Inside a bird-like aircraft's rear body, this part holds four tail servos and rolls with the tail, 45° each way. Measured along the roll axis from the rear face of the driving servo's horn, a 4 mm tube that turns the tail starts 82.5 mm back and its fixed bearing 88.5 mm back; the horn is 1 mm thick and 4 mm wide, with screw holes at 7.5 and 11.5 mm radius, and can give 130 N mm. Each carried servo is 21.6 x 8 mm with ear holes 25.6 mm apart and a 6.5 mm horn arm 7 mm above its ears' undersides: two pull the fan's wires, one the sideways wire, all in 1.2 mm PTFE sheaths that must end here, and one pushes a rod to an eye 11.4 mm above the axis; two carriers are needed a year.

Four servos in one row would need 4 × 25.6 = 102 mm, but the tube starts after 82.5 mm. So the two fan servos sit abreast, and the other two follow in line. PA12 powder printing makes the whole ladder in one piece, with its posts and sockets.

- Each window is 22 mm long, with 8.4 mm of width for each servo. The bars between are 3.6 mm wide and take the ear screws of the servos on both sides.
- The sideways servo faces down, to its own wire. The rod's servo faces up on 1.5 mm pads, which put its horn 12.3 mm above the axis, close to the eye's 11.4 mm.
- At the front the driving horn lies in a fitted pocket, and two screws hold it to a lug 4.5 mm thick.
- At the rear a socket 5.8 mm deep is drilled for the tube and glued. It stops 0.2 mm short of the bearing.
- Three posts with 1.4 mm holes place the sheaths' ends in line with the horns. The holes run straight through with 0.2 mm play, so only glue can hold the sheaths, and glue doesn't grip plain PTFE. Their ends must be etched for bonding, then glued in with epoxy over the posts' full 4 mm. A carried servo, as strong as the driving one, can pull its wire with 130 / 6.5 = 20 N; over π × 1.2 × 4 = 15 mm² of glue that is 1.3 N/mm², which etched PTFE bears.

The model, in CadQuery:

```python
"""Servo carrier. The roll axis is y, toward the nose, with z up; the driving horn's rear face lies at y = -57."""

import math
import cadquery as cq

PLAY = 0.2
DRAWN_UNDER = 0.01
TUBE_BORE = 4.1 - DRAWN_UNDER
TUBE_D = 4
TUBE_FRONT = -139.5
BEARING_Y = -147
BEARING_W = 3
CARRIER_FRONT, CARRIER_LIP, CARRIER_H, FIRST_EAR = -56, 1.8, 7.6, -60
ELEVATION_PAD = 1.5
SHEATH_BORE = 1.4
TILT_SCREW_R, TILT_HORN_W, TILT_LUG_W, TILT_LUG_T = (7.5, 11.5), 4, 6.4, 4.5
SERVO_W = 8
EAR_PITCH = 25.6
EAR_PILOT = 1.25
HORN_R, HORN_Z, HORN_T, HORN_SCREW_D, HORN_SCREW_H = 6.5, 7, 1, 3, 0.7


def block(x, y, z):
    """A box between two values on each axis."""
    return cq.Workplane("XY", origin=(sum(x) / 2, sum(y) / 2, sum(z) / 2)).box(
        abs(x[1] - x[0]), abs(y[1] - y[0]), abs(z[1] - z[0])
    )


def bar(start, end, d):
    """A round bar or bore between two points."""
    run = cq.Vector(*end) - cq.Vector(*start)
    return cq.Workplane(obj=cq.Solid.makeCylinder(d / 2, run.Length, cq.Vector(*start), run))


def bore(start, end, d, lead=0.3):
    """A bore with a lead-in at its mouth."""
    run = cq.Vector(*end) - cq.Vector(*start)
    mouth = cq.Solid.makeCone(d / 2 + lead, d / 2, lead, cq.Vector(*start), run)
    return bar(start, end, d).union(cq.Workplane(obj=mouth))


SPREAD_X = SERVO_W / 2 + 0.1
SPREAD_GUIDE = (SERVO_W / 2 + HORN_R, FIRST_EAR - 22, CARRIER_H / 2 + HORN_Z + 0.8)
CARRIER_GUIDE = (0.5 - HORN_R, FIRST_EAR - EAR_PITCH - 18, -CARRIER_H / 2 - HORN_Z + 0.8)


def horn_arm(radius, width, play, depth):
    """A horn with its arm down, from the carrier's front face toward the tail."""
    return (
        cq.Workplane("XZ", origin=(0, CARRIER_FRONT + CARRIER_LIP, 0))
        .circle(2.4 + play)
        .extrude(depth)
        .moveTo(0, -radius / 2)
        .slot2D(radius + width + 2 * play, width + 2 * play, 90)
        .extrude(depth)
    )


half, top, rail, seat = SERVO_W / 2 + 0.2, CARRIER_H / 2, 1.2, CARRIER_FRONT - HORN_T
ears = [FIRST_EAR - k * EAR_PITCH for k in range(4)]

# A ladder: the two spread servos abreast, then deviation and elevation in line
carrier = block(
    (-2 * half - rail, 2 * half + rail), (CARRIER_FRONT + CARRIER_LIP, ears[1] - 1.8), (-top, top)
).union(block((-half - rail, half + rail), (ears[1], TUBE_FRONT), (-top, top)))
for k, width in enumerate((2 * half, half, half)):
    carrier = carrier.cut(block((-width, width), (ears[k] - 1.8, ears[k + 1] + 1.8), (-top, top)))
for y in ears[2:]:  # pads lift the elevation servo to its lever
    carrier = carrier.union(block((-half, half), (y - 1.8, y + 1.8), (top, top + ELEVATION_PAD)))
pilots = [(side * SPREAD_X, y) for side in (1, -1) for y in ears[:2]] + [(0, y) for y in ears[1:]]
carrier = carrier.cut(
    cq.Workplane("XY").pushPoints(pilots).circle(EAR_PILOT / 2).extrude(CARRIER_H, both=True)
)

# Socket of the torque tube
socket_end = BEARING_Y + BEARING_W / 2 + PLAY
carrier = carrier.union(bar((0, TUBE_FRONT, 0), (0, socket_end, 0), TUBE_D + 2.6))
carrier = carrier.cut(bore((0, socket_end, 0), (0, TUBE_FRONT, 0), TUBE_BORE))

# The tilt servo's horn lies in a pocket, and is screwed to a lug
carrier = (
    carrier.union(
        block(
            (-TILT_LUG_W / 2, TILT_LUG_W / 2),
            (seat, seat - TILT_LUG_T),
            (-top, -TILT_SCREW_R[1] - 2.2),
        )
    )
    .cut(horn_arm(TILT_SCREW_R[1], TILT_HORN_W, PLAY, CARRIER_FRONT + CARRIER_LIP - seat))
    .cut(bar((0, seat, 0), (0, seat - HORN_SCREW_H - PLAY, 0), HORN_SCREW_D + 2 * PLAY))
)
for r in TILT_SCREW_R:
    carrier = carrier.cut(
        bore((0, seat, -r), (0, seat - TILT_LUG_T, -r), EAR_PILOT - DRAWN_UNDER, 0.2)
    )

# Posts that hold the three sheaths
for x, y, z in (SPREAD_GUIDE, (-SPREAD_GUIDE[0], *SPREAD_GUIDE[1:]), CARRIER_GUIDE):
    carrier = carrier.union(
        block((x - 1.6, x + 1.6), (y - 2, y + 2), (0, z + math.copysign(1.6, z)))
    ).cut(bar((x, y - 2, z), (x, y + 2, z), SHEATH_BORE))

result = carrier
```
